Please draw the input shaft for the last reducer in a robot's wrist. It takes a mitre gear at one end and drives a strain-wave generator. Datum is the gears' apex, with distances running forward.

What sits on it:
- mitre gear, bore 10 mm, back face at 25 and 16.5 mm across, with a 3 mm cross pin at 20.5; it thrusts forward
- ball bearing 15 × 32 × 9, from 25 to 34, held in the housing; its inner ring is 20 mm across at the face
- wave generator, bore 9, from 44 to 56.2, keyway 3 wide; it must not shift either way
- ball bearing 6 × 13 × 5, from 77.5 to 82.5, inside the output hub, which leaves room up to 84.5

The mating gear turns close to the apex, so keep 10 mm away. Torque is 1.4 N m at peak, speed 4,580 rpm. Grease all round. 400 shafts a year.

Two bearings and two driven parts of different bores make a stepped shaft, thickest in the middle so that each part goes on from its own end. I turn it from C45.

From the rear come 10 mm for the gear and 15 mm for the main bearing, with a light press. A 19 mm collar from 34 to 44 is the shoulder for both neighbours: it backs the bearing's inner ring, without reaching past its 20 mm face, and stops the generator. The gear's hub lands on the 15 mm step, so its thrust goes through the shaft and the light press into that inner ring. The ring may be up to 0.12 mm narrower than 9; should the press ever slip, the hub meets the ring after that much.

The front part is 9 mm. A circlip groove at 56.2 locks the generator against the collar, and a key at 50 drives it. The last 6 mm journal steadies the shaft in the output hub.

Torque is small: at the gear the pin sees 1.4 / 0.01 = 140 N on each side. So the cross hole through the 10 mm end is harmless. The shaft runs from 11 to 82.5.

The model, in build123d:

```python
"""Wave shaft 6."""

import math
from collections import namedtuple
from build123d import *

PRESS = 0.012
KEY = {9: (3, 1.4), 10: (3, 1.4), 11: (4, 1.8), 14: (5, 2.3), 19: (6, 2.8), 20: (3, 1.4), 24: (8, 3.3)}  # by shaft: width, depth in the hub; as DIN 6885, except that 20 has a smaller key, for a hollow shaft
ORIGIN = Vector(0, 0, 0)
BACK, FAR, UP = Vector(1, 0, 0), Vector(0, 1, 0), Vector(0, 0, 1)


class View(namedtuple("View", "origin u v n")):
    """A drawing plane: outlines are given along u and v, levels along n."""

    def at(self, u, v, level=0):
        return self.origin + self.u * u + self.v * v + self.n * level

    def spots(self, points, level):
        return [self.at(u, v, level) for u, v in points]


FRONT = View(ORIGIN, FAR, UP, BACK)


def aimed(at, way, toward, turn=0):
    """Stands a piece on a point, with its z along way and its x toward a direction."""
    return Plane(Vector(at), x_dir=toward, z_dir=way).location * Rot(0, 0, turn)


def place(at, way, turn=0):
    """Stands a round piece on a point, with its z along way."""
    return aimed(at, way, FAR if abs(way.X) > 0.1 else BACK, turn)


def polar(radius, angle, centre=(0, 0)):
    return centre[0] + radius * math.cos(math.radians(angle)), centre[1] + radius * math.sin(math.radians(angle))


def string(circles):
    """The arcs (start, middle, end) of an outline; straight lines join them."""
    headings = []
    for (u0, v0, r0), (u1, v1, r1) in zip(circles, circles[1:] + circles[:1]):
        headings.append(math.degrees(math.atan2(v1 - v0, u1 - u0) + math.asin((r0 - r1) / math.hypot(u1 - u0, v1 - v0))))
    arcs = []
    for k, (u, v, r) in enumerate(circles):
        sweep = (headings[k] - headings[k - 1]) % 360 - 360 * (r < 0)
        arcs.append([polar(r, headings[k - 1] - 90 + sweep * part, (u, v)) for part in (0, 0.5, 1)])
    return arcs


def wire(view, circles, level):
    if len(circles) == 1:
        u, v, r = circles[0]
        return Wire.make_circle(r, Plane(view.at(u, v, level), x_dir=view.u, z_dir=view.n))
    arcs, edges = [view.spots(arc, level) for arc in string(circles)], []
    for arc, following in zip(arcs, arcs[1:] + arcs[:1]):
        edges += [Edge.make_three_point_arc(*arc), Edge.make_line(arc[2], following[0])]
    return Wire(edges)


def chamfered(profile):
    """Points (radius, z) of a turned section given as (diameter, z) or (diameter, z, chamfer)."""
    points, out = [Vector(p[0] / 2, p[1]) for p in profile], []
    for k, p in enumerate(profile):
        neighbours = (points[k - 1], points[(k + 1) % len(points)])
        out += [points[k] + (q - points[k]).normalized() * p[2] for q in neighbours] if len(p) > 2 else [points[k]]
    return [(p.X, p.Y) for p in out]


def section(profile):
    return Face(Wire.make_polygon([(r, 0, z) for r, z in chamfered(profile)]))


def turned(profile, at=ORIGIN, way=UP):
    return Solid.revolve(section(profile), 360, Axis.Z).moved(place(at, way))


class Flat(namedtuple("Flat", "view outline floor top islands open", defaults=((), True))):
    """A face milled from top down to floor inside an outline. It is a pocket if not open."""

    @property
    def way(self):
        return self.view.n * math.copysign(1, self.top - self.floor)

    def solids(self):
        face = Face(wire(self.view, self.outline, self.floor), [wire(self.view, island, self.floor) for island in self.islands])
        return [Solid.extrude(face, self.view.n * (self.top - self.floor))]


def pocket(view, outline, floor, top):
    return Flat(view, outline, floor, top, (), False)


class Holes(namedtuple("Holes", "way spots d depth kind head through above pitch", defaults=("drill", None, False, 0, 0))):
    """Drilled, tapped or reamed holes from a face that looks along way; head is a counterbore (diameter, depth), and above how far the metal may rise over the spot."""

    @property
    def drilled(self):
        return self.depth if self.through or self.kind != "tap" else self.depth + 2.5 * self.pitch

    def solids(self):
        profile = [(self.head[0], self.above), (self.head[0], -self.head[1]), (self.d, -self.head[1])] if self.head else [(self.d, self.above)]
        profile.append((self.d, -self.depth))
        if self.drilled > self.depth:
            profile += [(self.d - self.pitch, -self.depth), (self.d - self.pitch, -self.drilled)]
        tool = turned([(0, self.above), *profile, (0, -self.drilled)])
        return [tool.moved(place(spot, self.way)) for spot in self.spots]

    def threads(self):
        return [{"male": False, "d": self.d, "pitch": self.pitch, "from": spot, "to": spot - self.way * self.depth} for spot in self.spots]

    def seats(self):
        """Where the screws' heads bear."""
        return [spot - self.way * (self.head[1] if self.head else 0) for spot in self.spots]


def machine(features):
    """Cuts the features from the part that is being built."""
    for feature in features:
        add(feature.solids(), mode=Mode.SUBTRACT)


Cup = namedtuple("Cup", "od width pcd screw pitch_d boss boss_pcd boss_screw cup hub boss_t bore")  # strain wave component sets
CUP_6 = Cup(70, 7.5, 62, 3, 50.8, 32, 24, 5, 21.3, 4.7, 4.3, 9)
CUP_6_SEAT = -48.7
Mitre = namedtuple("Mitre", "module teeth face bore hub back")
SMALL_MITRE = Mitre(1.5, 18, 6, 10, 17.5, 25)
MITRE_PIN_AT = 20.5
MITRE_PIN = 3


def cross_pin(d, at):
    return Holes(BACK, [Vector(d / 2, 0, at)], MITRE_PIN, d, through=True)


KEY_L = 10


def key_floor(d):
    width, depth = KEY[d]
    return d / 2 + depth - width - 0.2


def key_seat(d, at):
    width = KEY[d][0]
    return pocket(FRONT, [(0, at + side * (KEY_L - width) / 2, width / 2) for side in (-1, 1)], key_floor(d), d / 2)


CUP_6_TOP = -CUP_6_SEAT + CUP_6.width
CUP_6_FLOOR = CUP_6_TOP + CUP_6.cup
WAVE_6_AT = -CUP_6_SEAT - CUP_6.hub
WAVE_SHAFT_6 = [(0, 11), (10, 11, 0.5), (10, SMALL_MITRE.back), (15 + PRESS, SMALL_MITRE.back, 0.3), (15 + PRESS, 34), (19, 34), (19, WAVE_6_AT), (CUP_6.bore, WAVE_6_AT), (CUP_6.bore, CUP_6_TOP), (8.6, CUP_6_TOP), (8.6, CUP_6_TOP + 1.1),
                (CUP_6.bore, CUP_6_TOP + 1.1), (CUP_6.bore, CUP_6_FLOOR - 1), (6, CUP_6_FLOOR - 1), (6, CUP_6_FLOOR + 5, 0.4), (0, CUP_6_FLOOR + 5)]
WAVE_KEY_6 = WAVE_6_AT + 6
WAVE_SHAFT_6_CUTS = [cross_pin(10, MITRE_PIN_AT), key_seat(CUP_6.bore, WAVE_KEY_6)]
profile = WAVE_SHAFT_6
cuts = WAVE_SHAFT_6_CUTS

with BuildPart() as piece:
    revolve(section(profile), Axis.Z)
    machine(cuts)

result = piece.part
```
